A free-standing sideboard could fall forward if a child hangs on its door, so straps tie it to the wall. This rail anchors them, joins the back posts and holds the back panel's upper edge. Yearly need: 300.

Datum: middle of the lower edge of the outer (wall) face.
- Posts 720 mm apart; mortises 10 mm wide, 25 mm deep, 20.2 mm tall, starting 9 mm in and 7.9 mm up. Another rail's tenon meets this one in each post, mirrored about the diagonal.
- Back panel: 6 mm thick, 9 mm in, rising 7 mm above the datum.
- Top: underside 40 mm up. A shadow line 10 mm high and 5 mm deep runs beneath it on the outside.
- A cleat for the top sits against the inner face, 35 mm in. Its four 4 mm screws enter by 20 mm, 28 mm up, at 112 and 232 mm either side of the middle.
- Two straps, 172 mm either side of the middle, each under a 15 mm washer, pull towards the wall or down along it, with up to 210 N together if the child bounces.

The child hangs on one door and the straps are seldom equally taut, so either strap may take the whole 210 N, along its screw or across it. The screw therefore needs solid wood and the washer a flat seat. Ash gives the first. For the second, the hole is 20 mm up: the 15 mm washer then covers 12.5 to 27.5 mm, above the panel groove and below the shadow line.

The strap holes are 2.8 mm wide and 25 mm deep in a section of 35 × 40 mm. The cleat's pilot holes come from the other face, 21 mm deep. The two would overlap in depth, but they are 60 mm apart along the rail.

A groove 6.2 mm wide and 8 mm deep takes the panel with 1 mm to spare above it. The tenons are 9.8 × 20 mm and 24 mm long, mitred 8.5 mm at the inner end corner to clear the neighbouring tenon.

The rail is sawn from planed stock, tenoned and grooved on the router, then drilled.

The model, in CadQuery:

```python
"""Upper back rail. Its outer face takes the screws of the wall straps."""

import cadquery as cq

WIDTH, HEIGHT = 800, 850
TOP_T = 25
OVERHANG = 5
POST = 35
ARRIS_R = 1
UPPER_H = 40
SHADOW_W, SHADOW_DEEP = 10, 5
CASE_X, CASE_Z = WIDTH / 2 - OVERHANG, HEIGHT - TOP_T
INNER_X, UPPER_Z = CASE_X - POST, CASE_Z - UPPER_H
FIT = 0.2
RECESS = 9
PANEL_T = 6
GROOVE_DEEP = 8
TENON_T, TENON_L, MITRE, SHOULDER = 10, 24, 8.5, 12  # the tenons meet in the post at a mitre
GROOVE_W = PANEL_T + FIT
UPPER = {"z": UPPER_Z, "h": UPPER_H, "tenon": (UPPER_Z + GROOVE_DEEP, CASE_Z - SHOULDER), "shadow": CASE_Z - SHADOW_W}
OPENING_W = 300
STILE_W = 44
STOP_X = (STILE_W + OPENING_W) / 2
SIDES = (-1, 1)
PILOT_D = 2.8
PILOT_DEEP = 21
FRAME_SCREW_PITCH = 120
FRAME_SCREW_X = [side * STOP_X + k * FRAME_SCREW_PITCH / 2 for side in SIDES for k in SIDES]
CLEAT_H = 24
STRAP_Z = 805
STRAP_SCREW_L = 25
CLEAT_Z = CASE_Z - CLEAT_H / 2
STRAP_X = [side * STOP_X for side in SIDES]
ON_EDGE = (True, False, False)


def make_rail(length, level, pilots):
    """Rail along X, with its outer face at y = 0 and its lower edge at z = 0."""
    base, (low, high) = level["z"], level["tenon"]
    tenons = (
        cq.Workplane("XY", origin=(0, RECESS + FIT / 2, low - base))
        .box(length + 2 * TENON_L, TENON_T - FIT, high - low, centered=ON_EDGE)
        .edges("|Z").edges(">Y").chamfer(MITRE)
    )
    shadow = (
        cq.Workplane("XY", origin=(0, 0, level["shadow"] - base))
        .box(length, SHADOW_DEEP, SHADOW_W, centered=ON_EDGE)
    )
    groove = (
        cq.Workplane("XY", origin=(0, RECESS, 0))
        .box(length, GROOVE_W, GROOVE_DEEP, centered=ON_EDGE)
    )
    screws = (
        cq.Workplane("XZ", origin=(0, POST, 0))
        .pushPoints([(x, z - base) for x, z in pilots])
        .circle(PILOT_D / 2)
        .extrude(PILOT_DEEP)
    )
    return (
        cq.Workplane("XY")
        .box(length, POST, level["h"], centered=ON_EDGE)
        .edges("|X").fillet(ARRIS_R)
        .union(tenons)
        .cut(shadow)
        .cut(groove)
        .cut(screws)
    )


strap_screws = (
    cq.Workplane("XZ")
    .pushPoints([(x, STRAP_Z - UPPER_Z) for x in STRAP_X])
    .circle(PILOT_D / 2)
    .extrude(-STRAP_SCREW_L)
)

rail = make_rail(2 * INNER_X, UPPER, [(x, CLEAT_Z) for x in FRAME_SCREW_X])
result = rail.cut(strap_screws)
```
